This is the lower half of a 112 g folding drone's body; everything mounts on it. Datum: floor under the centre; x left, y aft, z up, mm.

- Arm rings, bore 5.2, turn about z: front (±21.5, −34.5), z 37–44; rear (±24, 34.5), z 16.5–23.5. Tapping screws of 1.4 pass up through these pivots into the top shell.
- Rear arms open 32° aft of square, where their aft sides lie 7.3 from the pivot. A catch puts 10 N on the rotor, 74 out.
- Spring leaves, 21.4 x 6 x 0.3, stand inboard at x ±15.3 and ±17.8 and push outward with 8 N.
- Battery, 27.6 wide, underside z 24.3, slides in from the tail.
- Other screws, also of 1.4 but for the last pair: battery deck (±17.2, 21, 24.3), main board (±10.3, −18.5, 39), camera carrier (±13.2, −3, 17) and (±17.3, −53.6, 34.5), top shell's nose (±16.5, −59, 47.8), 1.7 x 6.
- The deck's front wall stops the battery. The carrier comes up from below with a tilting camera pod, whose cables enter at the front through a way 24 wide.
- Top shell meets it at z 36.8 forward, 23.8 aft.

It supports the tail on the floor. One-leg landings put 1.2 N m on a front pivot. 200,000 a year.

So many fixed points at different heights call for one moulding: ABS, with walls of about 1 mm and a stepped parting that follows the seam.

The arm posts are 5 mm outside and hollow, so each screw runs up inside its pivot and the post's wall stays near 1 mm. A 7 mm collar carries the ring.

A front post can't take a one-leg landing alone. At its foot, 5.16 mm over a 3.24 mm bore, 1200 N mm / 11.4 mm³ = 105 MPa, and ABS yields near 40; even a solid post would see 89. A steel pivot would only pass the load on to the shoulder, which is 1.15 thick. Across the body that is 1200 × cos 31° = 1030 N mm, and the 20 mm of shoulder between the leaf's ribs have 20 × 1.15² / 6 = 4.4 mm³: 234 MPa. The arm above and the folded rear rotor, 0.3 below, leave room for 2.45 mm at most, and that would still see 51. The ring must therefore bear on the collar below and on the top shell above, and it is not yet shown that they take enough of the load. Before the mould is cut, press up with 1200 / 78 = 15.4 N under a front rotor of a closed body milled from ABS. If the post or the shoulder whitens or cracks, this moulding has no cure within the brief, and the lead engineer must choose. A crossbar of hard stainless steel, 10 x 1.2, could carry both front pivots in place of the posts and collars: 1030 / 2.4 mm³ = 429 MPa, but it adds a piece and some 6 g to a 112 g drone. Or a softer leg could keep the landing below the load at which the test body whitened, but then the 1.2 N m itself must come down. Until that is settled, the model has the moulded post.

The rear arm's open stop is a hollow buttress that touches the arm 12.3 mm from the pivot. There 10 N at the rotor becomes 10 × 74 / 12.3 = 60 N, so a web ties it to the side bulge. It leans aft to leave the mould.

Slotted ribs 1.25 mm thick hold the spring leaves, with short braces behind them against the 8 N.

The battery runs on two narrow rails, cut away in the middle. Two hollow feet reach the floor under the tail, and slots in the belly let air in.

The model, in CadQuery:

```python
"""Lower shell."""

import math
import cadquery as cq

SIDES = (1, -1)
WALL = 1.0
THIN = 0.9
RIB = 1.15
DRAFT = 1
RIB_DRAFT = 0.6
CORNER, ROOT = 0.5, 0.3  # radii where walls meet on the inside, and at the roots of ribs and bosses
SHUT_OFF = 3.5  # lean of edges at which the mould's halves meet
NOSE_SCREW_L = 6
PILOT, PILOT_DEPTH = 1.1, 3.8
NOSE_PILOT = 1.3
CLEAR, HEAD_ROOM, BOSS = 1.6, 3.1, 3.2
ARMS = {
    "front": dict(pivot=(21.5, -34.5), z=34.5, sweep=-31, fold=110),
    "rear": dict(pivot=(24, 34.5), z=14, sweep=32, fold=-116),
}
ARM_W = 11.6
ROOT_LOW, ROOT_HIGH = 2.5, 9.5
ROOT_OFFSET = 1.5  # the pivot lies toward the side to which the arm folds
CAM_R = 6.3
CAM_LIFT = 0.4
POST_D = 5
END_PLAY = 0.2
POST_PILOT = 0.6
BUTTRESS, BUTTRESS_TOP = 12.3, 21.5  # the open stop of the rear arms: from the pivot, height
LEAF_T = 0.3
LEAF_SPAN = 19
LEAF_H = 6
LEAF_EAR = 4
LEAF_PRELOAD = 0.7
LEAF_RIB, LEAF_BRACE = 1.25, 2  # the ribs that hold it, and the braces behind them
BRACE_AT = {"front": (-1.05, 3), "rear": (0.6, -0.2)}  # from the leaf's back, and their tops over the slots' floors
LEAF_R, LEAF_BEND, LEAF_FLANK = 1.2, 40, 0.35  # its nose
BACK = ((-66, 18.6, 48), (-63, 20.6, 51.3), (-59, 22.6, 53.8), (-53, 24.6, 55.7), (-45, 26.3, 56.8), (-35, 27.2, 57), (-26, 26.2, 56.6),
        (-14, 23, 55.6), (0, 21.9, 54.1), (20, 21.4, 51.5), (38, 20.8, 48.9), (44, 20.5, 47.8), (49, 20.1, 46.2))
BACK_BASE, BACK_FULL = 20, 4.4
SEAM_FRONT, SEAM_MID, SEAM_REAR = 36.8, 30, 23.8
NOSE_Y = -62.5
WAIST_Y = -16
STEP_Y = 3.5
TAIL_Y = 47.5
WAIST = 20.3
TAIL_X = 19.3
SIDE_LEAN = 3
SHOULDER_Z, KEEL_Z, BELLY_Z = 34.5, 17, 11
KEEL_Y = -50.5
KEEL_X = (17.8, 19.7)
SPONSON_Z = 14.6
SPONSON = ((17, 13.6), (30.2, 23.6), (30.2, 37.5), (17, 47.2))
NOSE_SCREW, POCKET_Z = (16.5, -59), 48.8
CABLE_GATE = 12  # half width of the way for the pod's cables; it is open below, so that they come up with the carrier
FOOT_AT = (14.5, 35)
GATE_PAD = (7, 13, TAIL_Y - 0.9, TAIL_Y + 0.5)  # the lower shell is filled through it, under the pack
PACK_Z = 24.3
DECK_Y = (-13, 45.5)
DECK_SCREW = (17.2, 21)
RAIL_X, RAIL_GAP = 12.2, (6, 38)
BOARD_Z = 39
BOARD_SCREWS = ((10.3, -18.5), (10.3, 19))
TRAY_SCREW, CHEEK_SCREW = (13.2, -3), (17.3, -53.6)


def tan(degrees):
    return math.tan(math.radians(degrees))


def polar(r, degrees, centre=(0, 0)):
    return centre[0] + r * math.cos(math.radians(degrees)), centre[1] + r * math.sin(math.radians(degrees))


def both(*points):
    """The points and their mirror images on the right side."""
    return [(s * x, y) for x, y in points for s in SIDES]


def flipped(points, side=-1):
    return [(side * p[0], *p[1:]) for p in points][::side]


def whole(half):
    """A symmetric outline from its left half."""
    return [*half, *flipped([p for p in half if p[0]])]


def box(x0, x1, y0, y1, r=0):
    return [(x0, y0, r), (x1, y0, r), (x1, y1, r), (x0, y1, r)]


def bar(a, b, width):
    """The outline of a straight web from a to b."""
    square = math.degrees(math.atan2(b[1] - a[1], b[0] - a[0])) + 90
    return [polar(s * width / 2, square, p) for p, s in ((a, 1), (a, -1), (b, -1), (b, 1))]


def winding(points):
    return math.copysign(1, sum(a[0] * b[1] - a[1] * b[0] for a, b in zip(points, [*points[1:], points[0]])))


def inset(points, by):
    """The outline moved inward; the radii of its corners follow."""
    v = [cq.Vector(p[0], p[1]) for p in points]
    turn = winding(points)
    out = []
    for k, p in enumerate(points):
        a, b = (v[k] - v[k - 1]).normalized(), (v[(k + 1) % len(v)] - v[k]).normalized()
        q = v[k] + cq.Vector(-a.y - b.y, a.x + b.x) * (turn * by / (1 + a.dot(b)))
        r = max(p[2] - by * turn * math.copysign(1, a.cross(b).z), 0.2) if len(p) > 2 and p[2] else 0
        out.append((q.x, q.y, r))
    return out


def outline(points, plane="XY", at=0):
    """A closed wire through corners (x, y) or (x, y, radius), on a plane."""
    points = list(points)[::int(winding(points))]
    v = [cq.Vector(p[0], p[1]) for p in points]
    corners = []
    for k, p in enumerate(points):
        if len(p) < 3 or not p[2]:
            corners.append((v[k],))
            continue
        a, b = (v[k - 1] - v[k]).normalized(), (v[(k + 1) % len(v)] - v[k]).normalized()
        half = a.getAngle(b) / 2
        reach = p[2] / math.tan(half)
        corners.append((v[k] + a * reach, v[k] + (a + b).normalized() * (p[2] / math.sin(half) - p[2]), v[k] + b * reach))
    last = corners[0][0]
    path = cq.Workplane(plane).workplane(offset=at).moveTo(last.x, last.y)
    for corner in corners:
        if (corner[0] - last).Length > 1e-5:
            path = path.lineTo(corner[0].x, corner[0].y)
        if len(corner) == 3:
            path = path.threePointArc((corner[1].x, corner[1].y), (corner[2].x, corner[2].y))
        last = corner[-1]
    return path.close()


def loft(*sections):
    return cq.Workplane(obj=cq.Solid.makeLoft([section.val() for section in sections], True))


def prism(points, z0, z1, draft=0, plane="XY"):
    """Extrudes an outline from z0 to z1; it narrows on the way by the draft."""
    if draft:
        return loft(outline(points, plane, z0), outline(inset(points, abs(z1 - z0) * tan(draft)), plane, z1))
    return outline(points, plane, z0).extrude(z1 - z0)


def rib(points, root, tip, draft=RIB_DRAFT):
    """A rib or slot that has this outline at its tip and widens toward its root."""
    return prism(inset(points, -abs(tip - root) * tan(draft)), root, tip, draft)


def post(places, d, root, tip, draft=RIB_DRAFT):
    """Round bosses or holes of diameter d at their tip, wider toward their root."""
    height = abs(tip - root)
    wide = d / 2 + height * tan(draft)
    feet = [cq.Vector(x, y, min(root, tip)) for x, y in places]
    if draft:
        low, high = (wide, d / 2) if root < tip else (d / 2, wide)
        return cq.Workplane().newObject([cq.Solid.makeCone(low, high, height, foot) for foot in feet])
    return cq.Workplane().newObject([cq.Solid.makeCylinder(d / 2, height, foot) for foot in feet])


def across(points, x0, x1):
    """Extrudes a side view (y, z) along x."""
    return prism(points, x0, x1, 0, "YZ")


def creases(part, where=lambda middle: True, room=False, length=0):
    """The sharp inside corners of a piece, or the edges of a room that will form such corners; where picks them by their middles."""
    solid, found = part.val(), []
    for edge in solid.Edges():
        middle = edge.positionAt(0.5)
        if edge.Length() <= length or not where(middle):
            continue
        faces = edge.ancestors(solid, "Face").Faces()
        if len(faces) == 2:
            a, b = (face.normalAt(middle) for face in faces)
            # beside an inside corner, this point lies in the material
            if a.cross(b).Length > 0.3 and solid.isInside(middle + (a - b) * 0.005) != room:
                found.append(edge)
    return found


def level(*heights):
    """Picks the corners that lie at one of these heights."""
    return lambda middle: any(abs(middle.z - z) < 0.01 for z in heights)


def eased(rows, x):
    """The row at x, on curves that pass through the given rows and never overshoot them."""
    rates = [[(v - u) / (b[0] - a[0]) for u, v in zip(a, b)] for a, b in zip(rows, rows[1:])]
    slopes = [rates[0], *([2 * p * q / (p + q) if p * q > 0 else 0 for p, q in zip(a, b)] for a, b in zip(rates, rates[1:])), rates[-1]]
    k = min(max(sum(r[0] <= x for r in rows) - 1, 0), len(rows) - 2)
    h = rows[k + 1][0] - rows[k][0]
    t = (x - rows[k][0]) / h
    return [(1 + 2 * t) * (1 - t) ** 2 * a + t * (1 - t) ** 2 * h * p + t * t * (3 - 2 * t) * b + t * t * (t - 1) * h * q
            for a, b, p, q in zip(rows[k], rows[k + 1], slopes[k], slopes[k + 1])]


SEAM = [(NOSE_Y, SEAM_FRONT), (WAIST_Y, SEAM_FRONT), (STEP_Y - 0.4, SEAM_MID), (STEP_Y, SEAM_REAR), (TAIL_Y + 40, SEAM_REAR)]
STERN = [(SEAM_REAR, 0, 0), (16, 0.3, 0.2), (BELLY_Z, 2, 0.6)]  # height, drawn in at the sides and at the ends


def back_width(y, z):
    _, half, top = eased(BACK, y)
    return half * (1 - ((z - BACK_BASE) / (top - BACK_BASE)) ** BACK_FULL) ** (1 / BACK_FULL)


def sponson(plan, wall=0.0):
    return inset([(10, plan[0][1]), plan[0], (*plan[1], 1.6), (*plan[2], 1.6), plan[3], (10, plan[3][1])], wall)


def by_arm(end, angle, x, y):
    """A point along (x) and beside (y) the left arm, from its pivot, when it is folded by the angle."""
    arm = ARMS[end]
    return polar(math.hypot(x, y), arm["sweep"] + angle + math.copysign(1, arm["fold"]) * math.degrees(math.atan2(y, x)), arm["pivot"])


def arm_window(end):
    """What the left arm sweeps through the wall. The ends of the window are its stops, but the rear arm opens against a buttress."""
    fold, inner = ARMS[end]["fold"], ARM_W / 2 - ROOT_OFFSET
    outer = ARM_W / 2 + ROOT_OFFSET + (0.3 if end == "rear" else 0)
    return [by_arm(end, *p) for p in ((0, 0, -outer), (0, 24, -outer), (fold / 2, 30, 0), (fold, 21, inner), (fold, 0, inner))]


def buttress():
    """The top of a hollow corner behind the left rear arm. It leans aft, for the mould; only its far end touches the arm."""
    face = ARM_W / 2 + ROOT_OFFSET + 0.05
    return [by_arm("rear", 0, 2.4, -face - 0.5), by_arm("rear", 0, BUTTRESS - 2.5, -face), (*by_arm("rear", 0, BUTTRESS, -face), 0.3),
            (*by_arm("rear", 0, BUTTRESS, -face - 0.8), 0.4), (TAIL_X - 3, TAIL_Y - 0.4), (TAIL_X - 1.2, TAIL_Y - 1.7)]


SILL = ARMS["rear"]["z"] + ROOT_LOW - END_PLAY
BUTTRESS_WEB = [(29.7, 36.2), (29.9, 46.9), (22, 43), (22, 42)]  # under the arm; it ties the buttress to the sponson
BUTTRESS_CORE = [(22.2, 43.7, 0.5), (27, 46.3, 0.5), (19.6, 46.1, 0.5)]
NOSE_HIGH = (2 * LEAF_R + LEAF_T) * (1 - polar(1, LEAF_BEND)[0]) + polar(LEAF_FLANK, LEAF_BEND)[1]


def leaf_back(end):
    """x of the back of the left detent leaf."""
    seated = CAM_R - (ROOT_HIGH - LEAF_H / 2) * tan(DRAFT) - CAM_LIFT
    return ARMS[end]["pivot"][0] - seated + LEAF_PRELOAD - NOSE_HIGH - LEAF_T


def leaf_ends(end):
    """y of the two ribs that hold it."""
    return [ARMS[end]["pivot"][1] + s * (LEAF_SPAN + LEAF_RIB) / 2 for s in SIDES]


def leaf_ear(end):
    """The height of the floor of their slots."""
    return ARMS[end]["z"] + ROOT_HIGH - LEAF_EAR


def shoulder(wall, z, lean):
    """The outline under the front of the top shell."""
    first, last = NOSE_Y - 1, WAIST_Y + 1
    rim = [(back_width(y, SEAM_FRONT) - wall - lean, y) for y in (first + (last - first) * k / 12 for k in range(13))]
    right = [(-x, y) for x, y in rim[::-1]]
    return cq.Workplane("XY").workplane(offset=z).spline(rim).lineTo(*right[0]).spline(right[1:], includeCurrent=True).close()


def lower_body(wall=0.0):
    """Shoulders, keel, stern and sponsons under the seam, or the room inside them."""
    top, side_wall = SEAM_FRONT + 1 + wall, wall * RIB / WALL
    waist = (SEAM_FRONT - SEAM_REAR) * tan(SIDE_LEAN)
    keel = [(KEEL_X[0], KEEL_Y, 1.5 + 0.7 * wall), (KEEL_X[1], WAIST_Y), (KEEL_X[1], STEP_Y + 2 + 2 * wall)]
    body = loft(shoulder(wall, top, -0.2), shoulder(wall, SHOULDER_Z + side_wall, 0.5))
    body = body.intersect(
        prism(inset(whole([(30, NOSE_Y), (30, WAIST_Y - 9.9), (WAIST - waist - 0.3, WAIST_Y + 0.2)]), wall), top + 1, SHOULDER_Z - 1, DRAFT))
    body = body.union(prism(inset(whole(keel), side_wall), top, KEEL_Z + side_wall, DRAFT))
    levels = [(SEAM_REAR + 1 + wall, 0, 0), *STERN[1:-1], (BELLY_Z + wall, *STERN[-1][1:])]
    body = body.union(loft(*[
        outline(inset(whole([(WAIST - x, STEP_Y + y), (WAIST - x, 16), (TAIL_X - x, TAIL_Y - y, 3)]), side_wall), at=z) for z, x, y in levels]))
    for side in SIDES:
        body = body.union(prism(flipped(sponson(SPONSON, side_wall + 0.1), side), SEAM_REAR + 0.5 + wall, SPONSON_Z + side_wall, 3))
    return body


CABLE_WAY = box(-CABLE_GATE, CABLE_GATE, KEEL_Y - 2, KEEL_Y + 4)
POST_FLOOR = {"front": SHOULDER_Z, "rear": SPONSON_Z}

rail_top = PACK_Z - 0.05
(front, rear), low, nose = RAIL_GAP, BELLY_Z + 0.8, DECK_Y[0] - 4.6

# the battery slides on two of these, which have shallow lead-ins; their noses back the pack's stop
runner = rib(box(RAIL_X - RIB + 0.05, RAIL_X - 0.05, nose, TAIL_Y - 0.75), BELLY_Z, rail_top + 3.5).intersect(across(
    [(nose - 1, KEEL_Z + 0.5), (STEP_Y + 0.6, KEEL_Z + 0.5), (STEP_Y + 0.7, BELLY_Z + 0.5), (TAIL_Y, BELLY_Z + 0.5), (TAIL_Y, SEAM_REAR - 0.3),
     (TAIL_Y - 1, SEAM_REAR - 0.1), (TAIL_Y - 4.6, rail_top), (rear, rail_top), (rear - 1, low), (front + 1, low), (front, rail_top - 2.2),
     (front - 9, rail_top), (DECK_Y[0] - 0.1, rail_top), (DECK_Y[0] - 0.15, rail_top + 4), (nose - 1, rail_top + 4)], RAIL_X - 3, RAIL_X + 3))

# the inside
room = lower_body(WALL)
room = room.newObject(creases(room, level(SHOULDER_Z + RIB, KEEL_Z + RIB, BELLY_Z + WALL), room=True)).fillet(CORNER)
for side in SIDES:
    half = LEAF_RIB / 2 + (leaf_ear("front") + 3 - SHOULDER_Z - RIB) * tan(RIB_DRAFT)
    for y in leaf_ends("front"):  # the leaf's ribs run on into the wall
        room = room.cut(rib(flipped(box(leaf_back("front") + 1, 22, y - half, y + half), side), KEEL_Z, SHOULDER_Z + RIB))
    aft, fore = leaf_ends("rear")
    for x, y0, y1 in ((leaf_back("rear") - 1.8, aft - 0.8, aft + 0.8), (DECK_SCREW[0] - 1.8, DECK_SCREW[1] - 1.8, fore + 0.8)):  # footings
        room = room.cut(rib(flipped(box(x, 21.5, y0, y1), side), BELLY_Z, SPONSON_Z + RIB + 0.1))

shell = lower_body()
shell = shell.newObject(creases(shell, level(SHOULDER_Z, KEEL_Z, SPONSON_Z))).fillet(CORNER)
shell = shell.cut(room)
shell = shell.cut(across([(-90, SEAM_FRONT), *SEAM[1:], (SEAM[-1][0], 60), (-90, 60)], -40, 40))
shell = shell.cut(prism(whole([(16.8, NOSE_Y - 1), (15.2, NOSE_SCREW[1] - 1.7), (14.3, NOSE_SCREW[1]), (14.3, KEEL_Y + 0.02)]), SEAM_FRONT + 1, SHOULDER_Z - 1))
shell = shell.cut(rib(CABLE_WAY, SEAM_FRONT + 1, KEEL_Z - 0.1, SHUT_OFF))
shell = shell.union(rib(box(-RAIL_X + 0.7, RAIL_X - 0.7, DECK_Y[0] - 0.1, DECK_Y[0] + WALL + 0.1), KEEL_Z + 0.5, KEEL_Z + 3.5))
shell = shell.newObject(creases(shell, lambda at: abs(at.x) < RAIL_X and at.y > nose)).fillet(CORNER)
shell = shell.union(runner.mirror("YZ", union=True))
shell = shell.newObject(creases(shell, lambda at: abs(at.x) < RAIL_X + 0.5 and at.y > nose - 0.5 and at.z < SEAM_REAR - 0.1)).fillet(ROOT)

for side in SIDES:
    shell = shell.cut(prism(flipped(arm_window("rear"), side), SEAM_REAR + 1, SILL))
    high = BUTTRESS_TOP - SPONSON_Z
    corner = outline(flipped(buttress(), side), at=BUTTRESS_TOP).val()
    shell = shell.union(cq.Workplane(obj=cq.Solid.extrudeLinear(corner, [], cq.Vector(0, -high * tan(DRAFT), -high))))
    shell = shell.union(prism(flipped(BUTTRESS_WEB, side), SPONSON_Z, SILL))
    shell = shell.cut(prism(flipped(BUTTRESS_CORE, side), BUTTRESS_TOP + 0.1, SPONSON_Z + RIB, DRAFT))
    foot = box(side * FOOT_AT[0] - 1.6, side * FOOT_AT[0] + 1.6, FOOT_AT[1] - 2.4, FOOT_AT[1] + 2.4, 1.3)
    shell = shell.union(rib(foot, BELLY_Z + 0.1, 0, 3))
    shell = shell.cut(rib(inset(foot, WALL), BELLY_Z + WALL + 0.1, WALL, 3))
shell = shell.union(prism(box(*GATE_PAD), SEAM_REAR, SEAM_REAR - 1.6, DRAFT))

for end, arm in ARMS.items():
    shell = shell.union(post(both(arm["pivot"]), POST_D + 2, POST_FLOOR[end] + 0.5, arm["z"] + ROOT_LOW - 0.05))
    x, ear, (out, high) = leaf_back(end), leaf_ear(end), BRACE_AT[end]
    for side in SIDES:  # slotted ribs for the detent leaf
        for y, way in zip(leaf_ends(end), SIDES):
            foot = (KEEL_Z if end == "front" else SPONSON_Z) + 0.5
            shell = shell.union(rib(flipped(box(x - 1.5, x + 1.95, y - LEAF_RIB / 2, y + LEAF_RIB / 2), side), foot, ear + 3))
            shell = shell.union(rib(flipped(bar((x + out, y), (x + out, y + way * LEAF_BRACE), THIN), side), foot, ear + high))  # a brace
            slot = [(x, ear), (x + 0.7, ear), (x + 0.75, ear + 4.5), (x - 0.8, ear + 4.5), (x - 0.75, ear + 3.1), (x, ear + 1.9)]
            shell = shell.cut(prism(flipped(slot, side), -y - 0.9, -y + 0.9, 0, "XZ"))
shell = shell.newObject(creases(shell, length=15) + creases(shell, level(BELLY_Z))).fillet(ROOT)  # tall ribs, collars and feet

for end, arm in ARMS.items():
    ring, top = arm["z"] + ROOT_LOW, arm["z"] + ROOT_HIGH + END_PLAY + POST_PILOT
    turned_post = [(0, ring - 0.1), (POST_D / 2 + 0.08, ring - 0.1), (POST_D / 2, top - 0.3), (POST_D / 2 - 0.3, top), (0, top)]
    turned = outline(turned_post, "XZ").revolve(360, (0, 0, 0), (0, 1, 0))
    for x, y in both(arm["pivot"]):
        shell = shell.union(turned.translate((x, y, 0)))
    shell = shell.cut(post(both(arm["pivot"]), HEAD_ROOM, POST_FLOOR[end] - 0.1, top - WALL))
    shell = shell.cut(post(both(arm["pivot"]), CLEAR, top - WALL - 0.1, top + 0.1, 0))
for place, root, tip in ((DECK_SCREW, SPONSON_Z + 0.3, rail_top), (BOARD_SCREWS[0], KEEL_Z + 0.5, BOARD_Z)):
    shell = shell.union(post(both(place), BOSS, root, tip, DRAFT))
    shell = shell.cut(post(both(place), PILOT, tip + 0.1, tip - PILOT_DEPTH, 0))
shell = shell.union(post(both(NOSE_SCREW), BOSS + 0.3, SHOULDER_Z + 0.5, POCKET_Z - WALL, DRAFT))
shell = shell.cut(post(both(NOSE_SCREW), NOSE_PILOT, POCKET_Z, POCKET_Z - NOSE_SCREW_L - 0.8, 0))
shell = shell.union(post(both(TRAY_SCREW), BOSS, KEEL_Z + 0.5, KEEL_Z + PILOT_DEPTH + WALL))
shell = shell.cut(post(both(TRAY_SCREW), PILOT, KEEL_Z - 0.1, KEEL_Z + PILOT_DEPTH, 0))
shell = shell.cut(post(both(CHEEK_SCREW), CLEAR, SHOULDER_Z - 0.1, SHOULDER_Z + RIB + 0.1, 0))
for opening in (box(-13.2, 13.2, KEEL_Y + 3, BOARD_SCREWS[0][1] - 2.5, 2), box(-7.8, 7.8, BOARD_SCREWS[0][1] - 5, DECK_Y[0] - 1, 2),
                box(-10, 10, DECK_Y[0] + 2, STEP_Y - 1, 2), *(flipped(box(*sizes, 1.2), side) for sizes in ((13, 17.6, -19.5, -5.6), (11, 16.2, -42.8, -26.2)) for side in SIDES)):
    shell = shell.cut(prism(opening, KEEL_Z - 0.5, KEEL_Z + RIB + CORNER))
for x, last in (*((3.2 * k, 44) for k in range(-3, 4)), *both((14.6, 17.5))):  # belly vents
    shell = shell.cut(prism(box(x - 1, x + 1, 7, last, 0.9), BELLY_Z - 0.5, BELLY_Z + WALL + 0.5))

result = shell
```
